Inside a busway housing, this crosspiece ties the front and rear walls together, holds an insulating comb, and bonds the walls electrically. Take x from its middle along its length, and y outward from the plane it sits on.

At y = 0 it bears on two bosses from x = 79.8 to 88.2 on each side, with M4 threads at x = ±84. Screws go in from outside, over 9 mm washers. The comb's back lies in the same plane, 129 mm long and 12 mm high, and takes 4.2 mm tapping screws at x = ±37.5. The housing's cover is at y = 19.5, and its lips come in to y = 5 with their inner faces at x = ±88.2.

It carries up to 23 N of bar weight. Six share an earth fault of 9 kA for 1 s. That makes 9,000 pieces a year, so keep them cheap.

At 9,000 a year and with such a light load, the cheapest answer is a stock section that needs only sawing and drilling. A 16 × 16 × 2 mm aluminium channel does it. Its back sits flat on bosses and comb, and its open side faces out, so a driver reaches all four screws. The 12 mm inside width takes the 9 mm washers, and 16 mm of depth leaves 3.5 mm to the cover.

The length is 179 mm, so that the washers, which reach x = 88.5, sit fully on metal. A square end at 89.5 would run 1.3 mm into the cover's lip. The ends are therefore sawn at 25°, which brings them back to 87.2 where the lip begins.

All four holes are 4.5 mm. Beside a hole 79 mm² remains, or 19 A/mm² if the six share the fault evenly. The finish is passivation, because the seats must conduct.

CAD program (OpenSCAD, mm):

```openscad
// Carrier. A channel whose back carries a comb, and ties and bonds the two profiles together.
// The back sits on z = 0 and z points outward: it is the brief's y. Here y runs across the channel.

$fn = 96;

DEPTH = 190;
BOSS_Y = 11;
COMB_SCREW_Y = 37.5;
CARRIER_SIZE = 16;
CARRIER_WALL = 2;
CARRIER_LENGTH = 179;
CARRIER_HOLE = 4.5;
CARRIER_BEVEL = 25;  // the ends clear the covers' lips by a saw cut, not a notch
CARRIER_SCREW_Y = DEPTH / 2 - BOSS_Y;

eps = 0.01;

module bevelled_bar() {
    bottom = CARRIER_LENGTH / 2;
    top = bottom - CARRIER_SIZE * tan(CARRIER_BEVEL);
    rotate([90, 0, 0])
        linear_extrude(CARRIER_SIZE, center = true)
            polygon([[-bottom, 0], [bottom, 0], [top, CARRIER_SIZE], [-top, CARRIER_SIZE]]);
}

module carrier() {
    inside = CARRIER_SIZE - 2 * CARRIER_WALL;
    difference() {
        bevelled_bar();
        translate([-CARRIER_LENGTH / 2 - eps, -inside / 2, CARRIER_WALL])
            cube([CARRIER_LENGTH + 2 * eps, inside, CARRIER_SIZE]);
        for (x = [COMB_SCREW_Y, CARRIER_SCREW_Y], side = [-1, 1])
            translate([side * x, 0, -eps])
                cylinder(d = CARRIER_HOLE, h = CARRIER_WALL + 2 * eps);
    }
}

carrier();
```
